Holds a computer and its power bank on a rover's top deck. One a year, indoors.

Datum: the deck's surface, x forward, mm.

- Deck: hand-turned M3 screws come up from below at (-30, ±76) and (48, ±76).
- Power bank: 190 x 150 x 24, 0.95 kg, long edges rounded to 11. It goes in from the front. Sockets and display lie on its rear end, within 132 x 15.
- Computer: 105 x 105 x 65, 0.66 kg, above the bank, with M3 threads at 84 x 92 in its underside.
- Two antenna jacks beside the computer: thread 6.35 across and 11 long, on a hexagon 8 wide and 2 high, with a 4 mm tail and a fixed lead below.
- A separate cap closes the bank's front end. Two rubber bands pull it back from the sides, 9 above the deck.

Cavity, computer seat, antenna mount and band hooks in one piece, once a year: that suits nylon powder, which needs no supports inside a closed sleeve.

The cavity is 150.6 x 24.6, open in front, with a 3 mm rear wall and a 132 x 15 window for the sockets. Outside it is 127 x 160 x 30. The side walls are only 4.7 thick, so the threaded inserts use the extra material under the bank's rounded edges.

The computer's screws go up from inside, with heads sunk into the roof so the bank slides past. Holes of 8 mm in the floor let the driver through. A wall and two corners, 16 high, locate the computer.

A jack with its tail is 17 tall and the tunnel under its 2 mm panel only 11 high, so a closed hole couldn't take it. Each jack slides in from the end through an open slot.

The model, in CadQuery:

```python
"""Pack sleeve."""

import cadquery as cq

CLEAR = {2: 2.3, 2.5: 2.8, 3: 3.4, 3.5: 3.8, 4: 4.5, 6: 6.6}
SUNK_HEAD = {3: (6.72, 2), 6: (13.44, 4)}  # ISO 10642: diameter, key
INSERT_D, INSERT_L, INSERT_HOLE_L = 4, 5, 7
LEAD_IN = 0.5
PRINT_PLAY = 0.3
SLEEVE_L = 127
SLEEVE_W = 160
SLEEVE_H = 30
SLEEVE_BACK = 3
LIP_L, LIP_SIDE, LIP_TOP = 3, 2, 1  # round the sleeve's mouth
PACK_W = 150
PACK_T = 24
PACK_R = 11
PACK_WINDOW = (132, 15)
PEG_D = 5
PEG_L = 5
PEG_HEAD = 8
PEG_Z = 9
SLEEVE_SCREWS = [(x, y) for x in (-30, 48) for y in (-76, 76)]  # thumb screws free the pack, and with it the bank, without a tool
COMPUTER_W = 105
COMPUTER_Y = 4
COMPUTER_SCREWS = (84, 92)
SEAT_H, SEAT_WALL, SEAT_WALL_H, SEAT_CORNER, BUTTRESS_W, BUTTRESS_H = 3, 4, 16, 14, 11, 12
WINDOW_H, WINDOW_L, SIDE_WINDOW_L, SIDE_WINDOW_X, WINDOW_FRAME, WINDOW_SINK, WALL_HOLE_D, WALL_HOLE_AT = 7, 24, 6, 34, 2.5, 0.8, 2.5, (21, 3)  # in the seat's wall
ANTENNA_X = (-19, -4)
ANTENNA_Y = 66
ANTENNA_PAD_L, ANTENNA_PAD_W, ANTENNA_PAD_H, ANTENNA_PANEL_T = 34, 18, 13, 2
JACK_D = 6.35
JACK_L = 11
JACK_AF = 8
JACK_Z = SLEEVE_H + ANTENNA_PAD_H - ANTENNA_PANEL_T
LOW = (True, True, False)
SIDES = (-1, 1)


def grid(a, b):
    return [(i * a / 2, j * b / 2) for i in SIDES for j in SIDES]


def shifted(points, by):
    return [(x + by[0], y + by[1]) for x, y in points]


def facing_down(z):
    """Workplane at a height, looking down; its y axis is reversed."""
    return cq.Workplane(cq.Plane((0, 0, z), (1, 0, 0), (0, 0, -1)))


def rounded_bar(x, z, length, w, h, r):
    """Bar along X with rounded corners."""
    return cq.Workplane("YZ", origin=(x, 0, z)).rect(w, h).extrude(length).edges("|X").fillet(r)


SEAT_Z = SLEEVE_H + SEAT_H
SLEEVE_PEG_X = SLEEVE_L / 2 - 7
COMPUTER_BOLTS = shifted(grid(*COMPUTER_SCREWS), (0, COMPUTER_Y))


def pegs(x):
    """Headed pegs for the rubber bands, on both sides."""
    peg = (
        cq.Workplane("XZ", origin=(x, -SLEEVE_W / 2, PEG_Z))
        .circle(PEG_D / 2)
        .extrude(PEG_L)
        .faces("<Y")
        .workplane()
        .circle(PEG_HEAD / 2)
        .extrude(1.5)
    )
    return peg.union(peg.mirror("XZ", (0, 0, 0)))


seat = COMPUTER_W + 2 * PRINT_PLAY
wall = cq.Workplane("XZ", origin=(0, COMPUTER_Y - seat / 2 - SEAT_WALL, SEAT_Z + SEAT_WALL_H / 2))
seat_base = cq.Workplane("XY", origin=(0, COMPUTER_Y, SLEEVE_H))
seat_floor = cq.Workplane("XY", origin=(0, COMPUTER_Y, SEAT_Z))
seat_gap = seat - 2 * SEAT_CORNER + 2 * SEAT_WALL
side_windows = [(s * SIDE_WINDOW_X, 0) for s in SIDES]

box = cq.Workplane("XY").box(SLEEVE_L, SLEEVE_W, SLEEVE_H, centered=LOW).edges("|X and >Z").fillet(2)
# lip
box = box.union(
    rounded_bar(SLEEVE_L / 2, (SLEEVE_H + LIP_TOP) / 2, -LIP_L, SLEEVE_W + 2 * LIP_SIDE, SLEEVE_H + LIP_TOP, 4)
)
# buttresses at the seat's corners
box = box.union(
    seat_base.rarray(seat + SEAT_WALL, seat + SEAT_WALL, 2, 2).rect(BUTTRESS_W, BUTTRESS_W).extrude(BUTTRESS_H)
)
# seat of the computer: a wall on the right, two corners on the left
box = (
    box.union(seat_base.box(seat + 2 * SEAT_WALL, seat + 2 * SEAT_WALL, SEAT_H + SEAT_WALL_H, centered=LOW))
    .cut(seat_floor.box(seat, seat, SEAT_WALL_H, centered=LOW))
    .cut(seat_floor.box(SLEEVE_L, seat_gap, SEAT_WALL_H, centered=LOW))
    .cut(seat_floor.box(seat_gap, seat, SEAT_WALL_H, centered=(True, False, False)))
)
# three windows and two holes
box = (
    box.cut(wall.rect(WINDOW_L, WINDOW_H).extrude(-SEAT_WALL))
    .cut(wall.pushPoints(side_windows).rect(SIDE_WINDOW_L, WINDOW_H).extrude(-SEAT_WALL))
    .cut(
        wall.pushPoints([(s * WALL_HOLE_AT[0], WALL_HOLE_AT[1]) for s in SIDES])
        .circle(WALL_HOLE_D / 2)
        .extrude(-SEAT_WALL)
    )
)
# sunk frames round the small windows
box = box.cut(
    wall.pushPoints(side_windows)
    .rect(SIDE_WINDOW_L + 2 * WINDOW_FRAME, WINDOW_H + 2 * WINDOW_FRAME)
    .extrude(-WINDOW_SINK)
)
# pad for the antennas: its tunnel takes the jacks' hexagons and leads
pad = cq.Workplane("XY", origin=(sum(ANTENNA_X) / 2, ANTENNA_Y, SLEEVE_H))
box = box.union(pad.box(ANTENNA_PAD_L, ANTENNA_PAD_W, ANTENNA_PAD_H, centered=LOW)).cut(
    pad.box(ANTENNA_PAD_L, JACK_AF + 2 * PRINT_PLAY, JACK_Z - SLEEVE_H, centered=LOW)
)
# each jack slides in from its end
box = box.cut(
    cq.Workplane("XY", origin=(0, 0, JACK_Z))
    .pushPoints([(x + s * JACK_L / 2, ANTENNA_Y) for s, x in zip(SIDES, ANTENNA_X)])
    .slot2D(JACK_L + JACK_D + PRINT_PLAY, JACK_D + PRINT_PLAY)
    .extrude(ANTENNA_PANEL_T)
)
box = box.cut(
    rounded_bar(
        SLEEVE_BACK - SLEEVE_L / 2, SLEEVE_H / 2, SLEEVE_L, PACK_W + 2 * PRINT_PLAY, PACK_T + 2 * PRINT_PLAY, PACK_R
    )
)
# window for the display and the sockets
box = box.cut(rounded_bar(0, SLEEVE_H / 2, -SLEEVE_L, *PACK_WINDOW, 3))
box = (
    box.copyWorkplane(facing_down(SLEEVE_H - (SLEEVE_H - PACK_T) / 2 + PRINT_PLAY))
    .pushPoints([(x, -y) for x, y in COMPUTER_BOLTS])
    .cskHole(CLEAR[3], SUNK_HEAD[3][0], 90, depth=2 * SEAT_H)
)
# way for the driver
box = box.cut(cq.Workplane("XY").pushPoints(COMPUTER_BOLTS).circle(8 / 2).extrude(SLEEVE_H / 4))
box = (
    box.copyWorkplane(facing_down(0))
    .pushPoints([(x, -y) for x, y in SLEEVE_SCREWS])
    .cboreHole(CLEAR[3], INSERT_D, INSERT_L + 1, depth=INSERT_HOLE_L + LEAD_IN)
)
box = box.union(pegs(SLEEVE_PEG_X))

result = box
```
